- Top of a welded steering box that turns under a vehicle's nose. It joins the box to its kingpin and shows the steering angle to a sensor.
- Datum: kingpin axis; x rearward, y right, z up from the floor, with the steering straight.
- Kingpin: 30 mm across, passing through, with a 40 mm shoulder above.
- Below: two side plates, outer faces at y = ±29, from x = −164 to 36, and a front plate between them. Their top edges are at z = 191.
- Sensor: M12 inductive, fixed to the chassis at x = −46, y = −65.5, looking down from z = 201 with a working gap of 2 mm. It must be mostly covered when straight, and lose about 8 mm of cover evenly by 35° of right turn. It stays covered up to 56° left.
- Tyre tops reach z = 180.
- 400 a year.

One flat plate can be both the box's lid and the sensor's target, so the angle needs no separate cam. It is laser-cut from 8 mm S235, which fills the height from the side plates to the sensor's 2 mm gap.

The main outline is 200 × 58 mm, flush with the side plates, with a 30.3 mm hole for the kingpin. On the left a lobe reaches out under the sensor. Its edge is an arc that comes closer to the kingpin as the box turns right: 84 mm from the axis at the straight position, about 76 mm at 35°. The sensor's centre is at 80 mm, so its cover falls by the 8 mm asked for. Toward the left the plate itself stays under the sensor.

The lobe passes 11 mm above the left tyre. Its rear corner is rounded to 5 mm.

CAD program (FreeCAD, mm):

```python
"""Steering top. Its underside is at z = 0 here, which is z = 191 in the brief."""

import math
import FreeCAD as App
import Part
from FreeCAD import Vector


def polar(radius, degrees):
    return Vector(radius * math.cos(math.radians(degrees)), radius * math.sin(math.radians(degrees)), 0)


RIGHT_LOCK = 35
BOX_IN = 21
BOX_T = 8
BOX_FRONT = -164
BOX_REAR = 36
BOX_OUT = BOX_IN + BOX_T
VANE_R, VANE_AT, VANE_RISE, VANE_TURNS = 80, 235, 8, (-38, 0, 45)  # the sensor's place; the edge's fall from straight to the right lock, and the angles that it spans

top = Part.makeBox(BOX_REAR - BOX_FRONT, 2 * BOX_OUT, BOX_T, Vector(BOX_FRONT, -BOX_OUT, 0))
top = top.makeFillet(2, [e for e in top.Edges if abs(e.CenterOfMass.z - BOX_T / 2) < 0.001])

edge = [polar(VANE_R + VANE_RISE * (0.5 - turn / RIGHT_LOCK), VANE_AT + turn) for turn in VANE_TURNS]
arc = Part.Arc(*edge).toShape()
sides = Part.makePolygon([edge[-1], Vector(edge[-1].x, 0, 0), edge[0]])
vane = Part.Face(Part.Wire([arc] + sides.Edges)).extrude(Vector(0, 0, BOX_T))
corner = edge[-1] + Vector(0, 0, BOX_T / 2)
vane = vane.makeFillet(5, [e for e in vane.Edges if e.CenterOfMass.distanceToPoint(corner) < 0.001])

top = top.fuse(vane).cut(Part.makeCylinder(15.15, BOX_T + 2, Vector(0, 0, -1)))

result = top.removeSplitter()
Part.show(result)
```
